The gear motor's sleeve is open at the tail so that the lead can be soldered. Design the piece that closes it afterwards, without glue or screws.

Measure inward from the sleeve's rim. The rim is 23.1 mm across outside, with a flat foot 15.1 mm wide on one side, and the bore is 21.1 mm. The motor's end face lies at 2.4 mm. Its 6.0 mm boss stands out to 0.4 mm and needs support.

The motor's two solder tags stand out to 0.5 mm, 6.6 mm from the boss's middle toward the foot and 2.0 mm to either side. The lead's inner cores run round the boss, one to a tag and one to a leg of the motor's resettable fuse, 4.5 mm to one side. The fuse's other leg is soldered to the second tag. Both legs come round the motor's end from the foot's side and stand out to 0.9 mm.

Opposite the foot, the rim has a notch 5.4 mm wide and 1.05 mm deep for a flat lead of four cores, 1.3 mm thick. On that side two ribs in the bore, 1.4 mm thick and 3.6 mm either side of the middle, run right up to the rim. The sleeve has three windows, 2.6 mm wide, from 1.1 to 2.4 mm: two on the lead's side, 5.7 mm either side of the middle, and one in the middle of the foot.

A child will tug the lead with about 10 N. Its two outer cores are live but unused, and their cut ends must touch nothing.

The cap closes the sleeve, steadies the motor and clamps the lead, all in one push. It is moulded in ABS as a plate 1.2 mm thick with the sleeve's own outline.

Three hooks, 2.2 mm wide and 1.4 mm thick, snap into the windows. They stand out 0.5 mm and, with 0.1 mm of play in the bore, catch by about 0.4 mm. They are too short to bend, so the sleeve's thin wall gives as they pass. Two of them flank the notch, so they hold the plate down where the lead pushes it up. The notch is 0.25 mm shallower than the lead, which pinches it, and a rib 0.4 mm high just inside kinks it. Together they should hold about 17 N, or 12 N once the plastic has crept, still to be tested.

A ring with a 6.1 mm bore takes the motor's boss and stops 0.15 mm short of its end face. Two small walls stand in line with the outer cores and shut off their ends. Two tapered pegs on the foot's side centre the cap in the bore. The gate is in the middle of the back, and slides form the hooks' faces.

CAD program (build123d, mm):

```python
"""Motor cap. Snaps into the can and holds the motor's tail. It pinches the lead in the notch, kinks it over a rib, and walls off the ends of the two outer cores.
A hook on each side of the notch holds it down on the lead.
The can is the sleeve. z = 0 is the gear motor's front face and z runs toward the tail: the can's rim lies at z = 46.6, the hooks point toward -z, and the foot is on the +Y side."""

import math
from build123d import *

DRAFT = 0.6
SLOPE = math.tan(math.radians(DRAFT))
SIDES = (1, -1)
CATCH = 0.5
CORE_D = 1.3
MOTOR_D, MOTOR_L, CAN_WALL, CAN_END_T, FOOT_W = 23.8, 47.8, 1.0, 1.2, 15.8
NOSE_L = 13.0
END_PLAY = 0.1
RING_TO = 17.6
MOTOR_PLATE_T = 1.6
DC_Z = RING_TO + MOTOR_PLATE_T
DC_FLATS = 15.0
DC_L = 25.0
DC_TAIL_D = 6.0
MOTOR_FLOAT = 0.15
CAN_TO = MOTOR_L - CAN_END_T
CAN_TAPER = (CAN_TO - NOSE_L) * SLOPE
CAN_END_R = MOTOR_D / 2 - CAN_WALL - CAN_TAPER
CAP_LUG_W, CAP_LUG_T, CAP_LUG_X, CAP_HOOK, CAP_PILOT_D = 2.2, 1.4, 5.7, 45.5, 1.6
CAP_LUG_R = CAN_END_R - END_PLAY
CAP_LUGS = ((CAP_LUG_X, -1), (-CAP_LUG_X, -1), (0, 1))  # x, and the wall: one on each side of the lead, and one in the foot
INLET_W, KINK_Y, KINK_H = 4 * CORE_D + 0.2, 9.4, 0.4


def can_sketch(wall):
    with BuildSketch() as section:
        Circle(MOTOR_D / 2 - wall)
        Rectangle(FOOT_W - 2 * wall, MOTOR_D / 2 - wall + 0.05, align=(Align.CENTER, Align.MIN))
    return section.sketch


outline, reach, lug = can_sketch(CAN_TAPER), DC_Z + DC_L + MOTOR_FLOAT, CAP_LUG_R
with BuildPart() as hooks:
    with BuildSketch(Plane.XZ):
        Polygon((lug - CAP_LUG_T, reach), (lug, reach), (lug + CATCH, CAP_HOOK - 0.2), (lug + CATCH, CAP_HOOK), (lug, CAP_HOOK), (lug, CAN_TO), (lug - CAP_LUG_T, CAN_TO), align=None)
    revolve(axis=Axis.Z)
    with BuildSketch():
        with Locations(*((x, way * MOTOR_D / 2) for x, way in CAP_LUGS)):
            Rectangle(CAP_LUG_W, MOTOR_D)
    extrude(amount=MOTOR_L, mode=Mode.INTERSECT)
with BuildPart() as cap:
    extrude(Pos(Z=CAN_TO) * outline, CAN_END_T, taper=DRAFT)
    with BuildSketch(Plane.XY.offset(CAN_TO)):
        Circle(DC_TAIL_D / 2 + CAN_WALL)
        Circle(DC_TAIL_D / 2 + 0.05, mode=Mode.SUBTRACT)
        with Locations(*((way * (INLET_W + CORE_D * 2 + 0.2) / 4, -DC_FLATS / 2) for way in SIDES)):
            Rectangle(CORE_D, CAN_WALL, align=(Align.CENTER, Align.MAX))
    extrude(amount=reach - CAN_TO)
    with Locations((0, -KINK_Y, CAN_TO)):
        Box(INLET_W, CAN_WALL, 2 * KINK_H)
    with Locations((0, 0, CAN_TO)):
        with PolarLocations(CAN_END_R - END_PLAY - CAP_PILOT_D / 2, 2, start_angle=45, angular_range=180):
            Cone(CAP_PILOT_D / 3, CAP_PILOT_D / 2, CAN_WALL, align=(Align.CENTER, Align.CENTER, Align.MAX))
    add(hooks.part)

result = cap.part
```
